Table tennis balls of 40 to 40.6 mm are pushed up a vertical passage in a launcher's column, one on top of another. Your part is the fixed length of that passage between two bends.

Heights start at the mouth of the lower bend's socket. Both sockets are 50.4 mm wide and the bends' bore is 42.6 mm. The lower socket's shoulder is at −12.65 mm. The upper socket's mouth is at 379 mm and its shoulder at 391.65 mm; your part's end seats 0.65 mm short of that shoulder, in a rounded corner. It is cemented into the upper socket, PVC to PVC. The lower end must float.

For clearing jams, the front must open over nearly the whole height between the sockets. A separate half-round cover closes it. Behind the passage, at 313 mm, a lamp and a sensor of 5 mm sit side by side, 7.5 mm between centres, and count passing balls. The feed can push with 20 N. One per launcher, 300 a year, indoors.

Stock PVC pipe of 50 x 3.7 mm has nominally the bends' 42.6 mm bore and slips into their sockets, so I saw it to length and leave the inside alone. A 40.6 mm ball keeps 2 mm of play. The 3.7 mm is the pipe's least wall: at 4.3 mm, the most to expect, the bore is 41.4 mm and the ball still keeps 0.8 mm.

The length is 402 mm, from −11 to 391 mm. The top seats in the upper socket, where the cement holds the pipe up and keeps its hole facing the lamp, and the foot ends 1.65 mm above the lower shoulder, free to float.

The front half is milled away from 1 to 378 mm. That leaves full rings of 12 and 13 mm at the ends, which fill the sockets and keep the pipe round there. Between them the rear half guides the balls, and the whole front is open to a finger.

A 13 mm hole through the back at 313 mm clears both the lamp and the sensor, which together span 12.5 mm. Each ball throws the light back through the same hole.

The part in CadQuery (millimetres):

```python
"""Riser. The part's z = 0 is its foot, at -11 mm in the brief, and +x is the front.
The heights named below are the launcher's, 271 mm more than the brief's."""

import cadquery as cq

TRACK_TOP = 178
FEED_Z = TRACK_TOP + 21
BEND_R = 60
BORE_Z = 722
TUBE_D = 50
TUBE_WALL = 3.7
TUBE_BORE = TUBE_D - 2 * TUBE_WALL
RISER_Z, RISER_TOP = FEED_Z + BEND_R + 1, BORE_Z - BEND_R  # its foot floats in the lower bend's socket
HATCH_ZS = (272, 649)
COUNTER_Z = 584
COUNTER_EYE_D = 13


low, high = (z - RISER_Z for z in HATCH_ZS)
riser = cq.Workplane("XY").circle(TUBE_D / 2).circle(TUBE_BORE / 2).extrude(RISER_TOP - RISER_Z)
hatch = cq.Workplane("XY", origin=(0, 0, low)).box(TUBE_D, 2 * TUBE_D, high - low, centered=(False, True, False))
counter_eye = (
    cq.Workplane("YZ", origin=(-TUBE_D / 2, 0, COUNTER_Z - RISER_Z))
    .circle(COUNTER_EYE_D / 2)
    .extrude(TUBE_D / 2)  # each ball throws the counter's light back through it
)

result = riser.cut(hatch).cut(counter_eye)
```
